The end of a flat steel spring strip, 24 mm wide and 0.3 mm thick, has to be pressed evenly on a pad 10 mm long, so that it bends from a straight line at the pad's edge. From the pad's centre, M3 screws come at 9 mm to each side and 2 mm locating pins at 5 mm, standing 3.2 mm above the strip; the pressing piece and the 3 mm high screw heads together have 7.7 mm of room. In an accident the strip pulls with 80 N along its length. Two such places exist in the one instrument built each year.

A small bar spreads the force of two screws over the whole width of the strip. I saw it from 6061-T6 flat bar, 10 x 24 mm like the pad, so its front edge lies over the pad's edge and both set the line where bending starts.

With 3 mm of thickness and 3 mm screw heads it takes 6 of the 7.7 mm available. The screws pass through 3.4 mm holes. With about 1 kN in each and a friction of 0.15, the two faces of the strip hold well over the 80 N pull, so the pins only locate.

The holes over the pins are 2.4 mm and go right through, because the pins stand 0.2 mm higher than the clamp. Their play keeps the clamp from shifting the strip, whose place comes from the pins alone. No face needs milling.

The part in FreeCAD (millimetres):

```python
"""Leaf clamp."""

import FreeCAD as App
import Part
from FreeCAD import Vector

CLEAR = {2.5: 2.9, 3: 3.4, 4: 4.5, 5: 5.5, 6: 6.6}  # ISO 273 medium
HOLDER_W = 24
CLAMP_L = 10
CLAMP_T = 3
LEAF_HOLES = 18
LEAF_PINS = 10
LEAF_PIN_CLEAR = 2.4
LEAF_PIN_Y = [-LEAF_PINS / 2, LEAF_PINS / 2]


def drilled(shape, d, points):
    """Plain holes down through the clamp."""
    holes = [Part.makeCylinder(d / 2, CLAMP_T + 2, Vector(x, y, -1)) for x, y in points]
    return shape.cut(holes)


clamp = Part.makeBox(CLAMP_L, HOLDER_W, CLAMP_T, Vector(-CLAMP_L / 2, -HOLDER_W / 2, 0))
clamp = drilled(clamp, CLEAR[3], [(0, s * LEAF_HOLES / 2) for s in (-1, 1)])
clamp = drilled(clamp, LEAF_PIN_CLEAR, [(0, y) for y in LEAF_PIN_Y])

result = clamp
Part.show(result)
```
